A toothed belt pulley is locked to a plain 35 mm motor shaft by taper rings in its 40 mm bore, and this piece drives the rings together. Taking the pulley's front face as datum, the foremost ring lies 5 mm inside and the shaft ends 13 mm outside. Eight M4 threads wait in that face on a 23.5 mm radius; tightened to 3 N m, the screws press with about 30 kN in all. The lock must carry 49 N m, with travel left for settling. The teeth measure 59.75 mm over their tips, and the belt must not run off at this end. Fitters must be able to take the piece off after years in coolant mist. Quantity: 6,000 a year.

The piece is a flange with a short nose that pushes on the rings. C45, turned from hollow bar, drilled and blackened, is strong enough without hardening: at the nose's chamfered tip 30 kN acts on about 240 mm², or 125 MPa.

The nose is 39.9 mm across, to slip into the bore, and 8 mm long. The ring is 5 mm down, so the flange stands 3 mm off the pulley. That gap is the travel that keeps the screws' force on the rings and not on the pulley's face.

The flange is 10 mm thick, which brings its front level with the shaft's end. At 68 mm across it stands 4 mm above the teeth and keeps the belt on. The bore, 35.2 mm, slides over the shaft.

Besides the eight 4.5 mm screw holes there are two M4 threads, opposite each other. Screws in them push against the pulley and jack the cap off.

The model, in FreeCAD:

```python
"""Pulley cap.

z = 0 is the flange's back, 3 mm outside the pulley's front face; the nose points to -z.
SHAFT_OUT and the names that end in _X are measured along the shaft from the motor's flange face.
"""

import math

import FreeCAD as App
import Part
from FreeCAD import Vector

LEAD = 0.5
SHAFT_D, SHAFT_OUT = 35, 79
PULLEY_X = 26.5
CLAMP_D = 68
CLAMP_T = 10
CLAMP_SCREWS = 8
CLAMP_SCREW_R = 23.5
CLAMP_DRAW = 3  # travel that is left to the cap
TAPER_D = 40
TAPER_L = 7
TAPER_DEPTH = 19
THREAD = {3: (0.5, 2.5, 3.4), 4: (0.7, 3.3, 4.5), 5: (0.8, 4.2, 5.5), 6: (1, 5, 6.6)}
CLAMP_X = SHAFT_OUT - CLAMP_T
PULLEY_L = CLAMP_X - CLAMP_DRAW - PULLEY_X
TAPER_X = PULLEY_X + PULLEY_L - TAPER_DEPTH


def section(corners):
    """Half a section through (r, z) corners, to revolve about z."""
    points = [Vector(r, 0, z) for r, z in corners]
    return Part.Face(Part.makePolygon(points + points[:1]))


def holes(radius, count, start_angle=0):
    """Cylinders through the flange, evenly spaced on the screw circle."""
    cylinders = []
    for i in range(count):
        angle = math.radians(start_angle + i * 360 / count)
        base = Vector(CLAMP_SCREW_R * math.cos(angle), CLAMP_SCREW_R * math.sin(angle), -1)
        cylinders.append(Part.makeCylinder(radius, CLAMP_T + 2, base))
    return cylinders


CLAMP_NOSE = CLAMP_X - TAPER_X - 2 * TAPER_L
CLAMP_BORE = SHAFT_D + 0.2
CLAMP_PROFILE = [(TAPER_D / 2 - 0.35, -CLAMP_NOSE), (TAPER_D / 2 - 0.05, 0.3 - CLAMP_NOSE), (TAPER_D / 2 - 0.05, 0), (CLAMP_D / 2 - LEAD, 0), (CLAMP_D / 2, LEAD),
                 (CLAMP_D / 2, CLAMP_T - 0.8), (CLAMP_D / 2 - 0.8, CLAMP_T)]
JACK_ANGLE = -180 / CLAMP_SCREWS

part = section([(CLAMP_BORE / 2, -CLAMP_NOSE), *CLAMP_PROFILE, (CLAMP_BORE / 2, CLAMP_T)]).revolve(Vector(0, 0, 0), Vector(0, 0, 1), 360)
part = part.cut(holes(THREAD[4][2] / 2, CLAMP_SCREWS))
# two M4 holes to jack the cap off
part = part.cut(holes(4 / 2, 2, JACK_ANGLE))

result = part
Part.show(result)
```
